Housing modules of a valve terminal stand side by side, and connect through openings in the side walls. Each of the three joints needs a seal that keeps water and dust out of the electronics.

- Opening in both housings: 17.4 × 18 mm, corners R1.
- Recess round it, in one housing only: 21.4 × 22 mm, corners R2, 1.2 mm deep, concentric with the opening. The other housing's face is flat.
- Two M4 screws, 93 mm apart, draw the housings together until their faces touch.
- Circuit boards in the opening come as near as 0.3 mm to its side and must not rub on the seal. They reach only 0.1 mm into the recess, from its floor.
- At one of the joints the left housing is a metal end plate. Its earthing arm, 8 mm wide, runs through the opening 0.2 mm above the lower side, and stands still.
- The joint is opened only for repair. No pressure inside.
- IP65, −5 to 50 °C.
- 60,000 a year, the same piece for all three joints.

The housings' faces must touch, so the recess's depth, not the screws, has to set how far the rubber is squeezed. The web is therefore 1.2 mm thick, as deep as the recess, and only a bead stands above it.

The bead is 0.36 mm high, which gives 0.36/1.56 = 23 % of squeeze. It is 0.72 mm wide on a frame 2 mm wide. A flat frame of the full 1.56 mm would have to be squeezed over its whole width, and the screws are 93 mm apart, so the housings could bow.

The bead runs along the inner edge. The frame fills its recess on the outside, so the displaced rubber can only move into the opening. There it moves in by 0.72 × 0.36/1.2 = 0.216 mm on average, and by about 1.5 × 0.216 = 0.32 mm halfway through its thickness, as friction holds it at both faces. The nearest board edge leaves it 0.3 mm, but lies within 0.1 mm of the recess's floor, where the rubber moves in by only about 0.32 × (1 − (0.5/0.6)²) = 0.1 mm, so the board stays clear. The earthing arm leaves only 0.2 mm through the whole thickness, so the rubber touches it. That does no harm, as the arm stands still and the rubber seals on its flat faces.

NBR is moulded in one piece, as a frame cut from sheet would have no bead. It stays elastic at −5 °C.

CAD program (FreeCAD, mm):

```python
"""Bus gasket."""

import FreeCAD as App
import Part
from FreeCAD import Vector

WEB = 1.2
BEAD_W = 0.6
BEAD_RISE = 1.3
BUS_WINDOW, BUS_SEAL = (76, 93.4, 11.5, 29.5), (74, 95.4, 9.5, 31.5)


def prism(a, b, y0, y1, z0, z1, r):
    """A block from a to b along X, with its four edges along X rounded by r."""
    box = Part.makeBox(b - a, y1 - y0, z1 - z0, Vector(a, y0, z0))
    edges = [e for e in box.Edges if abs(e.Vertexes[0].X - e.Vertexes[1].X) > 1e-6]
    return box.makeFillet(r, edges)


def gasket(outline, outline_r, window, window_r, web=WEB):
    """A web that stands from 0 along X, with a sealing bead round the window"""
    y0, y1, z0, z1 = window
    w = BEAD_W * web
    top = web * BEAD_RISE
    seal = prism(0, web, *outline, outline_r)
    bead = prism(web, top, y0 - w, y1 + w, z0 - w, z1 + w, window_r + w)
    opening = prism(-1, top + 1, y0, y1, z0, z1, window_r)
    return seal.fuse(bead).cut(opening).removeSplitter()


result = gasket(BUS_SEAL, 2, BUS_WINDOW, 1)
Part.show(result)
```
